Two of these plates, one above and one below, hold a front and a rear swing-out leg on each side of a glass lifter; the legs are 50 mm square tube, the gap is 51 mm, and an upright web will tie the pair. Taking the front leg's pivot as datum, the chassis side is 110 mm inboard and the rear pivot 70 mm inboard and 78 mm back; both pins are 25 mm, the legs work at 32 degrees forward and 27 degrees back of square-out, fold straight back, and are locked in both places by a 12 mm drop pin 50 mm from the pivot, while 16 mm stop bars stand 59 mm out and 76 mm forward, and 35 mm inboard and 59 mm back. The front foot, 780 mm from its pivot, may push up with 5.6 kN, the leg's tail reaches 50 mm behind the pivot, and 240 plates are needed a year, for outdoor use.

The leg pries the plates apart, so the further they follow it the better. I carry the outer edge to 111 mm from the front pivot and set it square to the working leg. The upper plate then takes 5.6 x 830 / 161 = 28.9 kN at that edge, 204 mm from the chassis.

On a root 250 mm wide and 20 mm thick, one plate alone would see about 350 MPa, and S355 this thick yields at 345. That is why the web has to share the load, and why I go no thinner than 20 mm.

The plate is laser-cut. The two 25 mm bores are reamed in line after welding, so that upper and lower agree, and have 1 mm lead-ins at both faces. The lock holes are 13 mm for easy dropping, and the stop bars sit in 16.25 mm holes for welding. Nothing on the plate is handed, so turned over it serves the other side of the machine.

CAD program (FreeCAD, mm):

```python
"""Leg bracket. x runs outward from the machine's middle, with the chassis side at 300, and y runs back. The front leg's pivot is at (410, 322)."""

import math
import FreeCAD as App
import Part
from FreeCAD import Vector

FRONT_LEG_ANGLE, REAR_LEG_ANGLE = -32, 27
LEAD_IN = 1  # chamfer at the mouths of a pin's bore
CLEAR = {3: 3.2, 5: 5.5, 6: 6.6, 8: 9, 10: 11, 12: 13, 16: 17, 20: 22}  # ISO 273 clearance holes
SMALL_PIN = 25
HALF = 300
STOP_D = 16
LEG = 50
LEGS = {"front": (410, 322, FRONT_LEG_ANGLE, 780), "rear": (340, 400, REAR_LEG_ANGLE, 680)}  # pivot x, y, angle, pivot to foot
LOCK_R, LOCK_D = 50, 12
LEG_PLATE = 20


def polar(r, angle, about=(0, 0)):
    return about[0] + r * math.cos(math.radians(angle)), about[1] + r * math.sin(math.radians(angle))


def heading(a, b):
    return math.degrees(math.atan2(b[1] - a[1], b[0] - a[0]))


LEG_PIVOTS = [leg[:2] for leg in LEGS.values()]
LEG_LOCKS = [polar(LOCK_R, a, leg[:2]) for leg in LEGS.values() for a in (leg[2], 90)]  # spread and folded
LEG_STOPS = [polar((LEG + STOP_D) / 2, leg[2] - 90, polar(along, leg[2], leg[:2])) for leg, along in zip(LEGS.values(), (90, 22))]
LEG_EAR = [(HALF, 225), (469, 247, 22), (492, 286, 22), (395, 455, 20), (HALF, 475)]


def contour(*corners):
    """An outline, anticlockwise. (x, y) is a corner; (x, y, r) an arc about that centre, hollow if r is negative."""
    rounds = [(*c, 0)[:3] for c in corners]
    ways = [heading(a, b) - math.degrees(math.asin((b[2] - a[2]) / math.dist(a[:2], b[:2]))) for a, b in zip(rounds, rounds[1:] + rounds[:1])]
    edges = []
    for k, (a, b) in enumerate(zip(rounds, rounds[1:] + rounds[:1])):
        start = Vector(*polar(a[2], ways[k] - 90, a), 0)
        end = Vector(*polar(b[2], ways[k] - 90, b), 0)
        if a[2]:
            turn = (ways[k] - ways[k - 1] + 180) % 360 - 180
            first = Vector(*polar(a[2], ways[k - 1] - 90, a), 0)
            middle = Vector(*polar(a[2], ways[k - 1] - 90 + turn / 2, a), 0)
            edges.append(Part.Arc(first, middle, start).toShape())
        edges.append(Part.LineSegment(start, end).toShape())
    return Part.Face(Part.Wire(edges))


def holes(d, points, t):
    return [Part.makeCylinder(d / 2, t, Vector(x, y, 0)) for x, y in points]


def pin_bores(d, points, t):
    r = d / 2
    bores = []
    for x, y in points:
        bottom = Part.makeCone(r + LEAD_IN, r, LEAD_IN, Vector(x, y, 0))
        bore = Part.makeCylinder(r, t - 2 * LEAD_IN, Vector(x, y, LEAD_IN))
        top = Part.makeCone(r, r + LEAD_IN, LEAD_IN, Vector(x, y, t - LEAD_IN))
        bores.append(bottom.multiFuse([bore, top]))
    return bores


part = contour(*LEG_EAR).extrude(Vector(0, 0, LEG_PLATE))
tools = pin_bores(SMALL_PIN, LEG_PIVOTS, LEG_PLATE)
tools += holes(CLEAR[LOCK_D], LEG_LOCKS, LEG_PLATE)
tools += holes(STOP_D + 0.25, LEG_STOPS, LEG_PLATE)
for tool in tools:
    part = part.cut(tool)

result = part.removeSplitter()
Part.show(result)
```
